- Spring between hub and tread of an all-metal rover wheel. Each wheel has two of these near its edges and a wider band in the middle. Twelve a year.
- Datum: wheel axis and the middle of its width.
- Hub: three flats at radius 50 mm, 120° apart, each with a radial M4 thread 39 mm from the middle. A plate 12 mm wide presses on each.
- Tread: inside radius 124.2 mm. A 3 mm rivet holds it midway between the flats, also at 39 mm.
- Room across the width: from screw heads at 27.7 mm to the tread's edge at 50 mm.
- The wheel should sink about 5 mm under 188 N. Each band takes roughly a third of that, and of 57 N m at worst.
- A stop catches the tread after 19 mm.
- Every turn of the wheel flexes the band, in sand.

The band must move 19 mm and come back, so it is 301 spring strip, 1.2 mm thick and 22 mm wide, which fills the room beside the screw heads.

It is laser-cut flat with its holes, then rolled into three broad lobes of 94 mm inner radius. Each touches the tread midway between two 12 mm flat seats. Bends of 14 and 11 mm lead from lobe to seat, so most of the length is free to flex.

The two ends overlap on the first seat, where one M4 screw passes both. That closes the ring without a weld, which would soften the strip.

Stress relief at 350 °C follows forming, for at least 1,500 MPa of proof stress. I estimate 860 MPa at double load and peak torque and 1,000 MPa at the stop, both to be tested. The cut edges are polished round, because fatigue cracks would start there.

The model, in CadQuery:

```python
"""Narrow band. The origin is on the wheel axis, in the middle of the band's own width, which lies 39 mm from the middle of the wheel's; z runs along the axis."""

from math import atan2, cos, degrees, radians, sin, sqrt
import cadquery as cq

TREAD_R = 125
TREAD_T = 0.8
NARROW_T = 1.2
RIVET_HOLE = 3.2
NARROW_W = 22
SEAT_W = 12
CROWN_R, CROWN_ANGLE, CROWN_FLAT, SHOULDER_R, WAIST_R = 94, 122, 1.5, 14, 11  # a band's broad lobe
LAP_GAP = 0.03  # a band's ends overlap on its first seat, and the screw passes both
HUB_R = 50


def polar(length, angle):
    return cq.Vector(length * cos(radians(angle)), length * sin(radians(angle)))


def radial_pin(d, r0, r1, angle):
    """A cylinder that points outward at that angle, between two distances from the axis."""
    pin = cq.Workplane("YZ", origin=(r0, 0, 0)).circle(d / 2).extrude(r1 - r0)
    return pin.rotate((0, 0, 0), (0, 0, 1), angle)


def strip(start, heading, steps, t, width):
    """Bent sheet, with its metal left of a path of flats (a length) and bends (angle to the left, inner radius)."""
    at = cq.Vector(*start)
    right_side, left_side = [], []
    for step in steps:
        if isinstance(step, tuple):
            angle, r = step
            reach = r + t if angle > 0 else -r
            centre = at + polar(reach, heading + 90)
            for side, u in ((right_side, 0), (left_side, t)):
                side.append([centre + polar(u - reach, heading + 90 + angle * k / 2) for k in range(3)])
            heading += angle
            at = centre - polar(reach, heading + 90)
        else:
            end = at + polar(step, heading)
            for side, u in ((right_side, 0), (left_side, t)):
                side.append([p + polar(u, heading + 90) for p in (at, end)])
            at = end

    # out along the right side, back along the left
    back = [points[::-1] for points in reversed(left_side)]
    outline = cq.Workplane("XY", origin=(0, 0, -width / 2)).moveTo(*start)
    for points in right_side + [[right_side[-1][-1], back[0][0]]] + back:
        ends = [(p.x, p.y) for p in points[1:]]
        outline = outline.threePointArc(*ends) if len(ends) == 2 else outline.lineTo(*ends[0])
    return outline.close().extrude(width)


def half_wave(seat_r, t):
    """The angle of the waist and the length of the flank, from a seat at that radius to a lobe."""
    rest = 60 - CROWN_ANGLE / 2
    crown = polar(TREAD_R - TREAD_T - t - CROWN_R, 60)
    shoulder = crown + polar(CROWN_R - SHOULDER_R, rest) + polar(CROWN_FLAT, rest - 90)
    back, ahead = seat_r + t + WAIST_R - shoulder.x, shoulder.y - SEAT_W / 2
    radii = SHOULDER_R + WAIST_R + t
    flank = sqrt(back ** 2 + ahead ** 2 - radii ** 2)
    return degrees(atan2(ahead, back) - atan2(flank, radii)), flank


def band_path(hub_r, t, width):
    """Three lobes that touch the tread, between three flat seats on the hub."""
    steps, rest = [SEAT_W], 60 - CROWN_ANGLE / 2
    for next_seat in (hub_r, hub_r, hub_r + t + LAP_GAP):
        (out, rise), (home, fall) = half_wave(hub_r, t), half_wave(next_seat, t)
        steps += [(-out, WAIST_R), rise, (out + rest, SHOULDER_R), CROWN_FLAT, (CROWN_ANGLE, CROWN_R), CROWN_FLAT, (home + rest, SHOULDER_R), fall,
                  (-home, WAIST_R), SEAT_W]
    return (hub_r + t, -SEAT_W / 2), 90, steps, t, width


hub_r = HUB_R
t = NARROW_T
width = NARROW_W

band = strip(*band_path(hub_r, t, width))
for angle in (0, 120, 240):
    band = band.cut(radial_pin(4.5, hub_r - 1, hub_r + 3, angle))
    band = band.cut(radial_pin(RIVET_HOLE, TREAD_R - 3, TREAD_R, angle + 60))

result = band
```
